In a sprung nose leg, a steel slider moves up and down inside an aluminium tube, and its upper end needs guiding. The slider ends in a spigot 10.08 mm in diameter and 12 mm long above a shoulder; the tube's bore there is 16.0 mm. On top rests a coil spring, 14.5 mm outside with 2.4 mm wire, pressing with up to 330 N. Travel is 27.5 mm with the bump rubber squeezed. A knock on the wheel puts about 370 N sideways on the guide. Nobody can grease it without taking the leg apart, and grit and damp may get in. The yearly need is 40.

With no greasing, the guide has to slide dry on aluminium, so I turn it from acetal rod.

It fills the spigot, 12 mm long. The chamfer at its top leaves 11.3 mm of that to bear on the tube. The side load then spreads over 16 × 11.3 mm, and 370 N gives 2.0 MPa, which is light for acetal.

The bore is reamed to 10 mm and pressed on the 10.08 mm spigot, so no screw or clip is needed. The press swells the ring by roughly 0.06 mm. I therefore turn the outside to 15.9 mm, which leaves about 0.04 mm of play in the tube.

The spring stands on the top face. A 0.7 mm chamfer there eases the guide into the bore and leaves a flat exactly 14.5 mm across, as wide as the spring. The spring's 330 N on that ring is 3.8 MPa.

The part in CadQuery (millimetres):

```python
"""Slider guide. Pressed on the slider's top; it runs in the strut's bore and seats the spring."""

import cadquery as cq

SLIDER_D = 16
GUIDE_BORE = 10
GUIDE_L = 12

r = SLIDER_D / 2 - 0.05

result = (
    cq.Workplane("XY")
    .circle(r)
    .extrude(GUIDE_L)
    .faces(">Z")
    .edges()
    .chamfer(0.7)
    .cut(cq.Workplane("XY").circle(GUIDE_BORE / 2).extrude(GUIDE_L))
)
```
